A servo measures its output angle through this small link, so any play in it becomes a position error. On one common axis, it joins a gear's pocket (7.0 mm across, 1.6 deep, with two opposite keys 1.2 mm wide that reach in to 2.0 mm from the axis) to a potentiometer shaft 3 mm across with flats 1.5 mm apart, its blade at right angles to the line of the keys. The shaft enters from the pocket's open side at assembly and must come out again for service. It turns 200 degrees with only the sensor's friction as load, near greased gears; 100,000 are needed a year.

Both connections must grip without play, yet come apart by hand. That asks for a springy material, and acetal keeps its spring and moulds accurately.

The part is a disc 6.8 mm across and 1.6 thick. Its slot is 1.42 mm wide, so it presses on the 1.5 mm flats by 0.04 mm a side. The slot is 4.6 mm long, longer than the shaft is wide, which lets its walls flex. A chamfer on the underside leads the shaft in.

Two notches, 1.16 mm wide, grip the keys by 0.02 mm a side. They press less than the slot because the keys also wedge the slot open. The notches are 0.1 mm deeper than the keys, so the grip is on the sides alone.

The mould's gate leaves a stub, which could hold the disc off centre in the pocket. A flat 3 mm from the axis, 50 degrees round from the slot, gives the stub 0.5 mm of room.

The model, in FreeCAD:

```python
"""Sensor coupling. Origin: the underside. The flat that keeps the gate's stub off the pocket's wall faces x."""

import FreeCAD as App
import Part
from FreeCAD import Vector

FINE_LEAD_IN = 0.2
PLAY = 0.1
GRIP = 0.04
COUPLING_D, COUPLING_THICKNESS, COUPLING_SLOT, KEY_WIDTH, KEY_DEPTH = 7, 1.6, 4.6, 1.2, 1.5
GATE_FLAT, GATE_FLAT_ANGLE = 3, 50  # the coupling's: from its axis, and round from its slot
KEY_GRIP = GRIP / 2  # on each side; a key wedges the coupling's slot open, so it presses in less than the potentiometer's flats
POT_FLATS = 1.5


def centred_box(width, depth, y=0.0):
    """A box as thick as the coupling, centred on x = 0 and the given y."""
    return Part.makeBox(width, depth, COUPLING_THICKNESS, Vector(-width / 2, y - depth / 2, 0))


def coupling_round(keyed, play=0.0, grip=0.0):
    """The round of the sensor coupling, with its two key notches."""
    disc = Part.makeCylinder(COUPLING_D / 2 - play, COUPLING_THICKNESS)
    notches = [
        centred_box(KEY_WIDTH - 2 * grip, 2 * (KEY_DEPTH + play), y).transformed(keyed.toMatrix())
        for y in (-COUPLING_D / 2, COUPLING_D / 2)
    ]
    return disc.cut(notches)


keyed = App.Placement(Vector(0, 0, 0), App.Rotation(Vector(0, 0, 1), -GATE_FLAT_ANGLE))
coupling = coupling_round(keyed, PLAY, KEY_GRIP)
slot = centred_box(COUPLING_SLOT, POT_FLATS - 2 * GRIP).transformed(keyed.toMatrix())
flat = Part.makeBox(COUPLING_D, COUPLING_D, COUPLING_THICKNESS, Vector(GATE_FLAT, -COUPLING_D / 2, 0))
coupling = coupling.cut([slot, flat]).removeSplitter()

# the slot's edges on the underside
underside = min(coupling.Faces, key=lambda f: f.CenterOfMass.z)
outline = underside.OuterWire
slot_edges = [e for w in underside.Wires if not w.isSame(outline) for e in w.Edges]
coupling = coupling.makeChamfer(FINE_LEAD_IN, slot_edges)

result = coupling
Part.show(result)
```
